Four dip pens, 190 mm long, 12 mm thick and tapered at the ends, or two pens 16 mm thick, lie in this tray inside a wooden desk box, and the tray lifts out by hand for cleaning. Its place is 64 mm wide between the walls and 203.75 mm long between an end wall and an inkwell box; it rests on two ledges, 5 mm wide, along the long walls, and 21.5 mm above these, two stops in the shut lid hang over the middle of its long sides. The pens weigh 5 N, ink will drip on it, fingers must reach pens lying on the bottom, and 2,000 are needed a year.

Ink and cleaning call for a tray without joints, so it is routed from one acacia block, 202.25 x 62.5 x 20 mm. That leaves 0.75 mm on each side and 1.5 mm under the lid's stops.

Two channels, each 192 x 25.25 mm, take two 12 mm pens or one 16 mm pen. They are 12 mm deep, so a thin pen lies level with the rim, and 16 mm deep over the last 50 mm at one end. A 16 mm pen stands 4 mm above the rim, where the shut lid leaves 20 mm. Side walls, the rib between the channels and the floor of the deep end are 4 mm thick; the rest of the floor is 8 mm thick.

The rib is the grip for lifting the tray. A 50 mm gap in its middle opens the full 54.5 mm of width, so that fingers can get round a 16 mm pen. With four 12 mm pens in, they cannot: at most 6.5 mm stays free between the middle two, and a fingertip needs about 15 mm. The floor therefore drops by 4 mm at the deep end. A pen pressed down there tips on the step; its other end rises by about 11 mm, nearly the pen's thickness, and can be taken above its neighbour. With the step at the edge of the gap, 71 mm from the channels' end, it would rise by only 7 mm.

Corners have a radius of 6.5 mm, which a 12 mm cutter can follow, and a 3 mm cove along the floor lets a cloth wipe out the ink. At the deep end, 5 N on the 50 mm of thin floor gives about 0.5 MPa.

The part in CadQuery (millimetres):

```python
"""Pen tray. Two coved channels; the rib between them is the grip, and a gap in it lets the fingers at thick pens.

Thin pens lie too close for that, and are tipped up on a step in the floor.
"""

import cadquery as cq

LENGTH, WIDTH = 305, 102
OVERHANG = 7
WALL = 12
SEAM_EASE = 0.5
CORNER_R = 3
BODY_L, BODY_W = LENGTH - 2 * OVERHANG, WIDTH - 2 * OVERHANG
INSIDE_L, INSIDE_W = BODY_L - 2 * WALL, BODY_W - 2 * WALL
INSERT_PLAY, INSERT_WALL = 0.75, 4
INSERT_W = INSIDE_W - 2 * INSERT_PLAY
TRAY_L = INSIDE_L - INSERT_W - 3 * INSERT_PLAY
TRAY_H = 20
CHANNEL_L, CHANNEL_W, SCOOP_L = 192, (INSERT_W - 3 * INSERT_WALL) / 2, 50
CHANNEL_PITCH = CHANNEL_W + INSERT_WALL
POCKET_R, COVE_R = 6.5, 3
HIGH_FLOOR, DEEP_L = 8, 50  # a pen pressed down over the deep end tips on the edge of the high floor


def coved_hollow(length, width, floor):
    return (
        cq.Workplane("XY", origin=(0, 0, floor))
        .rect(length, width)
        .extrude(TRAY_H)
        .edges("|Z")
        .fillet(POCKET_R)
        .edges("<Z")
        .fillet(COVE_R)
    )


channel = coved_hollow(CHANNEL_L, CHANNEL_W, HIGH_FLOOR)
deep_end = coved_hollow(DEEP_L, CHANNEL_W, INSERT_WALL).translate(((CHANNEL_L - DEEP_L) / 2, 0, 0))
tray = (
    cq.Workplane("XY")
    .box(TRAY_L, INSERT_W, TRAY_H, centered=(True, True, False))
    .edges("|Z")
    .fillet(CORNER_R)
    .cut(channel.translate((0, -CHANNEL_PITCH / 2, 0)))
    .cut(channel.translate((0, CHANNEL_PITCH / 2, 0)))
    .cut(deep_end.translate((0, -CHANNEL_PITCH / 2, 0)))
    .cut(deep_end.translate((0, CHANNEL_PITCH / 2, 0)))
    .cut(coved_hollow(SCOOP_L, CHANNEL_W, HIGH_FLOOR))
    .edges(">Z")
    .chamfer(SEAM_EASE)
)

result = tray
```
